To spare the user's hand, the barrel of this air hammer slides 5 mm back in its housing. Your part carries it. Datum: the sleeve's front end at rest, distances backwards.

- Barrel: M33 × 1.5 male thread from 23.5 to 33, a 33 mm plain length ahead of it, and an O-ring 30.5 × 1.5 at 22.5.
- Valve stack: 31.2 mm across, from 33 to 51, clamped by that thread. Its rear face must seal, and line air at 6.3 bar must surround it.
- Housing: 38.4 mm bore with an end wall at 72, guide rings and O-rings for a 38 mm shaft, the seals at 24.5 and 59.5. Air arrives in a groove from 38 to 54.
- Behind: a spring 22.5 mm outside, bearing at 55, and inside it a 16 mm rubber tube that must stay on the sleeve.

The user may push with 500 N. Fitters tighten the sleeve from its rear end. 20,000 a year.

The outside is a running surface for seals and guide rings, so the sleeve is toughened 42CrMo4, ground to 38 mm and blackened. It is 67 mm long, which leaves the 5 mm of travel before the end wall.

A floor at 51 mm, ground flat, clamps and seals the valve. A 10 mm recess, 0.3 mm deep, relieves its middle. Ahead of the floor the bore is 33.4 mm, which leaves a 1.1 mm ring of air round the valve.

Four 4 mm holes at 43 mm feed that ring. They sweep from 41 to 50 mm in the housing, always inside its groove. The sleeve is waisted to 37 mm round them, so their edges don't cut the front seal when it is pushed in.

At the back, a 23.5 mm recess seats the spring at 55 mm. A 15.5 mm pocket, 2 mm deep, grips the 16 mm rubber. Four 4 mm holes in the rear face take a pin spanner. The tapered rear end leads the sleeve through its seals.

The part in CadQuery (millimetres):

```python
"""Inner sleeve."""

import cadquery as cq

BORE_L = 58
SPIGOT_L = 14
SPRING_SEAT_D = 23.5
NOSE_X = -126
BARREL_L = 145
BARREL_THREAD = 33
FLANGE_L = 4
CASE_L = 8
LID_L = 6
SLEEVE_D, SLEEVE_WALL, SLEEVE_MOUTH_D, SLEEVE_LEAD_L, RECOIL = 38, 4, 33.1, 1.5, 5
VALVE_X = NOSE_X + BARREL_L + FLANGE_L
SLEEVE_L, SLEEVE_DEPTH = SPIGOT_L + BORE_L - RECOIL, SPIGOT_L + VALVE_X + CASE_L + LID_L
SLEEVE_THREAD_Z, FEED_ROOM_D, FEED_ROOM_Z, FLOOR_RELIEF_D, FLOOR_RELIEF_L = 24, 33.4, 34, 10, 0.3
WAIST_D, WAIST_Z, FEED_HOLE_D, FEED_HOLE_Z, FEED_HOLES = 37, (39, 47), 4, 43, 4  # the waist keeps the holes' edges off the seal
PIN_CIRCLE, PIN_HOLE_D, PIN_HOLE_L, PIN_HOLES = 31, 4, 7, 4  # for a face pin spanner
BUFFER_SEAT_D = 15.5
BUFFER_SEAT_L = 2


def section(*corners):
    """Half section of a round piece, from (diameter, z) corners."""
    return cq.Workplane("XZ").polyline([(d / 2, z) for d, z in corners]).close()


back, (near, far) = SLEEVE_DEPTH + SLEEVE_WALL, WAIST_Z
part = section(
    (SLEEVE_MOUTH_D + 1, 0), (SLEEVE_D - 0.4, 0), (SLEEVE_D, 0.2), (SLEEVE_D, near - SLEEVE_LEAD_L), (WAIST_D, near), (WAIST_D, far),
    (SLEEVE_D, far + SLEEVE_LEAD_L), (SLEEVE_D, SLEEVE_L - SLEEVE_LEAD_L), (WAIST_D, SLEEVE_L), (SPRING_SEAT_D, SLEEVE_L),
    (SPRING_SEAT_D, back), (BUFFER_SEAT_D, back), (BUFFER_SEAT_D, back - BUFFER_SEAT_L), (0, back - BUFFER_SEAT_L),
    (0, SLEEVE_DEPTH), (FEED_ROOM_D, SLEEVE_DEPTH), (FEED_ROOM_D, FEED_ROOM_Z), (BARREL_THREAD, FEED_ROOM_Z),
    (BARREL_THREAD, SLEEVE_THREAD_Z), (SLEEVE_MOUTH_D, SLEEVE_THREAD_Z), (SLEEVE_MOUTH_D, SLEEVE_LEAD_L),
).revolve(360, (0, 0, 0), (0, 1, 0))

part = part.cut(cq.Workplane("XY", origin=(0, 0, SLEEVE_DEPTH)).circle(FLOOR_RELIEF_D / 2).extrude(FLOOR_RELIEF_L))

feed_hole = cq.Workplane("YZ", origin=(0, 0, FEED_HOLE_Z)).circle(FEED_HOLE_D / 2).extrude(SLEEVE_D / 2)
for i in range(FEED_HOLES):
    part = part.cut(feed_hole.rotate((0, 0, 0), (0, 0, 1), 45 + i * 360 / FEED_HOLES))

pin_holes = (
    cq.Workplane("XY", origin=(0, 0, SLEEVE_L - PIN_HOLE_L))
    .polarArray(PIN_CIRCLE / 2, 0, 360, PIN_HOLES)
    .circle(PIN_HOLE_D / 2)
    .extrude(PIN_HOLE_L)
)

result = part.cut(pin_holes)
```
